Each stator tooth of our servo motor needs an end cap at both ends, to carry the coil's end turns and keep them off the steel. That makes 288,000 a year, and one part should serve both ends.

Heights are from the stack's end face and radii from the motor axis, along the tooth's middle. The tooth is 8 mm wide, between its shoe at 28.2 and the yoke at 44 mm. A 4 × 2 mm hole, long side across the tooth, lies at radius 46.3. Slot liners beside the tooth stand 3.2 mm high. The rotor passes through a bore of 26.25 mm radius. Caps repeat every 30°.

At the rear, two 1 mm terminal pins with knurled feet, 7 mm long, stand at radius 45.4, 4 mm either side of the middle. Their tops are at 13 mm. The coil's 0.53 mm wire ends are wrapped on them, and a circuit board lies on the caps at 10.8 mm and is soldered to the pins. The windings reach 140 °C.

PPS with 40 % glass stands both the 140 °C winding and the heat of soldering the pins. At 288,000 a year it is injection moulded. Everything opens along one direction, so a plain two-plate tool will do.

A saddle 3.2 mm high, level with the liners, carries the turns over the tooth. Its upper edges are rounded to 0.8 mm, but that alone doesn't spare the wire a sharp corner: the liners are 0.5 mm thick and stand level just outside these edges, so the wire bends over their ends instead, which mustn't be square. The liners' designer is therefore asked to round their outer end edges to 0.4 mm before any coil is wound; they stay 3.2 mm high. Toward the rotor, a lip 13 mm wide and 5 mm high stops the turns from slipping inward. It begins at radius 26.7 and so stays outside the bore.

The outer wall is 10.8 mm high and is the board's seat. Two pockets in its top, with floors at 8.6 mm, leave room to wrap the wire ends below the board. The pins are pressed 2.6 mm into those floors.

An oblong peg, 0.15 mm smaller than its hole, locates the cap. It also stops it turning while the coil is wound. A plain peg's play would let the cap turn 4° either way, which is 1.5 mm at the lip, so each long side of the peg has two crush ribs 0.15 mm high, one near each end, to take up the play. At their root they are 0.075 mm too big for the hole on each side; the peg's 3° draft lets their tips enter freely. The model below shows neither the liners nor their rounding.

The part in build123d (millimetres):

```python
"""Insulator. End cap of one tooth: an oblong peg into the yoke, a rounded saddle for the turns, a lip over the shoe, and a wall with two pockets for the terminal pins."""

import math
from build123d import *

CORE_DRAFT = 3
TEETH = 12
TOOTH_W = 8
SHOE_R = 28.2
YOKE_R = 44
PEG_R = 46.3
PEG_HOLE = (4, 2)
PEG_PLAY = 0.15
PEG_L = 2.5
PEG_RIB_H, PEG_RIB_W, PEG_RIB_AT = 0.15, 0.4, 0.75  # crush ribs on the peg's long sides; the last is their distance from the tooth's middle
CAP_T = 3.2  # the liners stand as far out of the stack: the creepage to earth for 460 V
CAP_IN, CAP_LIP_W, CAP_LIP_H, CAP_OUT, CAP_H, CAP_PLAY, CAP_EDGE, CAP_DRAFT = 26.7, 13, 5, 47.6, 10.8, 0.3, 0.8, 0.6
POCKET_W = 3.2
POCKET_FLOOR = 8.6
TERMINAL = (45.4, 4)
TERMINAL_D = 1
TERMINAL_IN = 2.6
TERMINAL_GRIP = 0.01
TOOTH_STEP = 360 / TEETH


def polar(radius, angle):
    return radius * math.cos(math.radians(angle)), radius * math.sin(math.radians(angle))


def lean(length, angle):
    return length * math.tan(math.radians(angle))


def both_sides(corners):
    """The corners of the +x side, and their mirror images."""
    return [*corners, *((-c[0], *c[1:]) for c in reversed(corners))]


def outline(corners, plane=Plane.XY):
    """A closed sketch through corners (x, y) or (x, y, radius)."""
    if sum(a[0] * b[1] - a[1] * b[0] for a, b in zip(corners, [*corners[1:], corners[0]])) < 0:
        corners = corners[::-1]
    with BuildSketch(plane) as sketch:
        Polygon(*(c[:2] for c in corners), align=None)
        for radius in sorted({c[2] for c in corners if len(c) > 2}):
            spots = [c[:2] for c in corners if c[2:] == (radius,)]
            fillet([v for v in sketch.vertices() if any(math.dist((v.X, v.Y), spot) < 1e-4 for spot in spots)], radius)
    return sketch.sketch


def pair(point):
    """A place on a tooth, and its mirror image."""
    return [(point[0], side * point[1]) for side in (1, -1)]


def slot_side(u, off):
    """How far from a tooth's middle, at u from the axis, a line lies that keeps off from the middle of the slot."""
    return lean(u, TOOTH_STEP / 2) - off / polar(1, TOOTH_STEP / 2)[0]


shoulder = CAP_OUT - 1.4
wall = [(YOKE_R, slot_side(YOKE_R, CAP_PLAY), 0.4), (shoulder, slot_side(shoulder, CAP_PLAY), 0.4), (CAP_OUT, TERMINAL[1] + POCKET_W / 2 + 1.2, 2)]
saddle = both_sides([(TOOTH_W / 2, 0), (TOOTH_W / 2 - lean(CAP_T, CAP_DRAFT), CAP_T, CAP_EDGE)])
pocket = both_sides([(POCKET_W / 2, POCKET_FLOOR, 0.4), (POCKET_W / 2 + 0.2, CAP_H + 1)])
with BuildPart() as cap:
    extrude(outline(saddle, Plane.YZ.offset(SHOE_R - 0.5)), YOKE_R - SHOE_R + 1)
    with BuildSketch():
        with Locations(((CAP_IN + SHOE_R) / 2, 0)):
            RectangleRounded(SHOE_R - CAP_IN, CAP_LIP_W, 0.4)
    extrude(amount=CAP_LIP_H, taper=CAP_DRAFT)
    extrude(outline([*wall, *((u, -v, r) for u, v, r in reversed(wall))]), CAP_H, taper=CAP_DRAFT)
    for u, v in pair(TERMINAL):
        extrude(outline([(c[0] + v, *c[1:]) for c in pocket], Plane.YZ.offset(u)), CAP_OUT - YOKE_R, both=True, mode=Mode.SUBTRACT)
        with Locations((u, v, POCKET_FLOOR)):
            Hole((TERMINAL_D - TERMINAL_GRIP) / 2, TERMINAL_IN)
    with BuildSketch():
        with Locations((PEG_R, 0)):
            SlotOverall(*(size - PEG_PLAY for size in PEG_HOLE), rotation=90)
    extrude(amount=-PEG_L, taper=CORE_DRAFT)
    # each bar crosses the peg and stands out as a crush rib on both long sides, which takes up the play
    with BuildSketch():
        with Locations(*pair((PEG_R, PEG_RIB_AT))):
            Rectangle(PEG_HOLE[1] - PEG_PLAY + 2 * PEG_RIB_H, PEG_RIB_W)
    extrude(amount=-PEG_L, taper=CORE_DRAFT)

result = cap.part
```
